Design the front door of a vacuum plasma chamber, 60 a year. Datum: its centre, from outside.

- Flange: 630 wide, 580 high, opening 500 square. A 7 mm cord seals on it, squeezed 20% with metal touching, and must stay in the open door. A 4 x 3 earthing gasket runs outside.
- Window: central, glass 150 x 12 on a 1 mm cushion and O-ring 130 x 4; ring: six M5 on 168; view at least 100.
- Gas: G1/4 elbow 167 right, 199 down. It feeds eight jets 199 to each side, in an inner cover 440 square. Twelve M4 hold the cover: 212 up and down, at the middle and 140 to each side; and 212 to each side, at the middle and 168 up and down.
- Hinges: four M8 each, 50 x 84 apart, about 268 right, 164 up and down.
- Latch: four M6, 24 x 52 apart, about 283 left.
- Sensor flag: two M4, 28 apart, top edge, about 226 left, 17 from the inner face.

Sag under 0.5 mm at full atmosphere. Inside: oxygen or argon plasma.

The atmosphere loads the door with 0.536² m² x 101 kPa = 29 kN inside its seal line. A solid 25 mm plate sags 0.34 mm; 20 mm would give 0.34 x (25/20)³ = 0.66 mm, over the limit. The window opening adds some sag, so this is to be tested.

It is 6061-T6, which takes good threads, milled from both faces and anodised with contact faces bare.

The seal groove is 5.6 mm deep, which squeezes the 7 mm cord by 20%. Its dovetail, 6.2 mm at the mouth and 12.7 at the root, holds the cord when the door is open. A 13 mm hole lets the cutter in.

A channel 10 x 5 mm takes gas round to both rows of jets. The glass seat is 10 mm deep, with a 2 mm O-ring groove, and the opening shows 125 mm.

The latch's blind holes stop 5.4 mm short of the seal groove.

CAD program (CadQuery, mm):

```python
"""Chamber door."""

import math
import cadquery as cq

SENSOR_X = -226
DOOR, DOOR_T, DOOR_R, DOOR_CHAMFER = 630, 25, 40, 1.5
SEAL_SIDE = 536
SEAL_R = 35
SEAL_DEEP = 5.6
SEAL_MOUTH = 6.2
SEAL_FLANK, SEAL_ENTRY = 60, 13
SEAL_ROOT = SEAL_MOUTH + 2 * SEAL_DEEP / math.tan(math.radians(SEAL_FLANK))
GASKET_SIDE = 564
GASKET_R = 49
GASKET_GROOVE_W = 5
GASKET_DEEP = 2
VIEW_D = 125
VIEW_PCD = 168
GLASS_D = 150
GLASS_SINK = 10
VIEW_SEAL = 130
VIEW_GROOVE_D = 141
VIEW_GROOVE_DEEP = 2
GLASS_SEAT_D = GLASS_D + 2
CHANNEL = 398
CHANNEL_R = 8
CHANNEL_W = 10
CHANNEL_DEEP = 5
SHOWER_SCREW_SIDE = 424
SHOWER_SCREW_PITCH = 140
ELBOW_X = 167
G14_D, G14_PITCH, G14_DEEP = 13.157, 1.337, 12  # pipe thread G1/4
GAS_BORE = 4
HINGE_X = 324
HINGE_Z = 164
HINGE_H = 100
LUG_H = 16
LINK_PITCH = 56
LEAF_SCREWS = (50, HINGE_H - LUG_H)
LATCH_X = -303
LATCH_HUB = 9
LATCH_FOOT_L = 58
LATCH_HOLES = (24, 52)
LATCH_FOOT_X = LATCH_FOOT_L / 2 - LATCH_HUB
PITCH = 56
THREAD_PITCH = {3: 0.5, 4: 0.7, 5: 0.8, 6: 1, 8: 1.25, 10: 1.5, 12: 1.75}
TAP_DEEP = {4: 11, 5: 15, 6: 15, 8: 15, 10: 15}  # blind threads in the chamber's plates and door
LATCH_TAP_DEEP = 12

# Sketch planes on the door's faces; a positive depth runs along the plane's normal
INSIDE = cq.Plane.named("XZ")
OUTSIDE = cq.Plane.named("XZ", origin=(0, -DOOR_T, 0))
TOP = cq.Plane.named("XY", origin=(0, 0, DOOR / 2))


def rounded_square(side, r, deep):
    return cq.Workplane(INSIDE).rect(side - 2 * r, side - 2 * r).offset2D(r).extrude(deep)


def square_ring(side, r, wide, deep):
    """A band along a rounded square."""
    outer = rounded_square(side + wide, r + wide / 2, deep)
    return outer.cut(rounded_square(side - wide, r - wide / 2, deep))


def bore(d, plane, deep, *places):
    return cq.Workplane(plane).pushPoints(places or [(0, 0)]).circle(d / 2).extrude(deep)


def core_hole(d, pitch=None):
    return round(d - (pitch or THREAD_PITCH[d]) + 0.01, 1)


def tap(body, d, plane, deep, *places):
    """Blind threads; the core holes go two pitches deeper."""
    core_deep = deep + math.copysign(2 * THREAD_PITCH[d], deep)
    return body.cut(bore(d, plane, deep, *places)).cut(bore(core_hole(d), plane, core_deep, *places))


def grid(du, dv, nu=2, nv=2, middle=(0, 0)):
    return [(middle[0] + (i - (nu - 1) / 2) * du, middle[1] + (j - (nv - 1) / 2) * dv) for i in range(nu) for j in range(nv)]


def polar(r, degrees, middle=(0, 0)):
    return (middle[0] + r * math.cos(math.radians(degrees)), middle[1] + r * math.sin(math.radians(degrees)))


def bolt_circle(d, count, start=0, middle=(0, 0)):
    return [polar(d / 2, start + 360 * k / count, middle) for k in range(count)]


SHOWER_SCREWS = grid(SHOWER_SCREW_PITCH, SHOWER_SCREW_SIDE, 3, 2) + grid(SHOWER_SCREW_SIDE, 3 * PITCH, 2, 3)
FLAG_SCREWS = [(-14, -17), (14, -17)]
VIEW_SCREWS = bolt_circle(VIEW_PCD, 6)
LEAF_TAPS = [p for s in (-1, 1) for p in grid(*LEAF_SCREWS, middle=(HINGE_X - LINK_PITCH, s * HINGE_Z))]
LATCH_SCREWS = grid(*LATCH_HOLES, middle=(LATCH_FOOT_X, 0))
LATCH_TAPS = [(LATCH_X + x, z) for x, z in LATCH_SCREWS]
DOOR_TAPS = [(5, TAP_DEEP[5], VIEW_SCREWS), (6, LATCH_TAP_DEEP, LATCH_TAPS), (8, TAP_DEEP[8], LEAF_TAPS)]


def along_seal(*section):
    """A section (outward, y) swept round the line of the door seal."""
    h = SEAL_SIDE / 2
    c = h - SEAL_R
    path = (
        cq.Workplane(INSIDE)
        .moveTo(-c, -h)
        .lineTo(c, -h)
        .tangentArcPoint((h, -c), relative=False)
        .lineTo(h, c)
        .tangentArcPoint((c, h), relative=False)
        .lineTo(-c, h)
        .tangentArcPoint((-h, c), relative=False)
        .lineTo(-h, -c)
        .tangentArcPoint((-c, -h), relative=False)
        .close()
    )
    start = cq.Plane(origin=(-c, 0, -h), xDir=(0, 0, -1), normal=(1, 0, 0))
    return cq.Workplane(start).polyline(section).close().sweep(path, transition="transformed")


mouth, root = SEAL_MOUTH / 2, SEAL_ROOT / 2
dovetail = along_seal((-mouth, 0), (-root, -SEAL_DEEP), (root, -SEAL_DEEP), (mouth, 0))
seat, inlet = GLASS_SINK - DOOR_T, (ELBOW_X, -CHANNEL / 2)
view_groove = (
    cq.Workplane("XZ", origin=(0, seat, 0))
    .circle(VIEW_GROOVE_D / 2)
    .circle(VIEW_SEAL / 2)
    .extrude(-VIEW_GROOVE_DEEP)
)

door = (
    rounded_square(DOOR, DOOR_R, DOOR_T)
    .edges("<Y")
    .chamfer(DOOR_CHAMFER)
    .cut(dovetail)
    .cut(bore(SEAL_ENTRY, INSIDE, SEAL_DEEP, (0, -SEAL_SIDE / 2)))  # lets the cutter in and the cord out
    .cut(square_ring(GASKET_SIDE, GASKET_R, GASKET_GROOVE_W, GASKET_DEEP))  # kept bare for the RF gasket
    .cut(square_ring(CHANNEL, CHANNEL_R, CHANNEL_W, CHANNEL_DEEP))  # gas ring
    .cut(bore(G14_D, OUTSIDE, -G14_DEEP, inlet))
    .cut(bore(core_hole(G14_D, G14_PITCH), OUTSIDE, -(G14_DEEP + 2 * G14_PITCH), inlet))
    .cut(bore(GAS_BORE, OUTSIDE, -DOOR_T, inlet))
)
door = tap(door, 4, INSIDE, TAP_DEEP[4], *SHOWER_SCREWS)
door = (
    door.cut(bore(VIEW_D, OUTSIDE, -DOOR_T))
    .cut(bore(GLASS_SEAT_D, OUTSIDE, -GLASS_SINK))
    .cut(view_groove)
)
for d, deep, places in DOOR_TAPS:
    door = tap(door, d, OUTSIDE, -deep, *places)
door = tap(door, 4, TOP, -TAP_DEEP[4], *[(SENSOR_X + x, y) for x, y in FLAG_SCREWS])

result = door
```
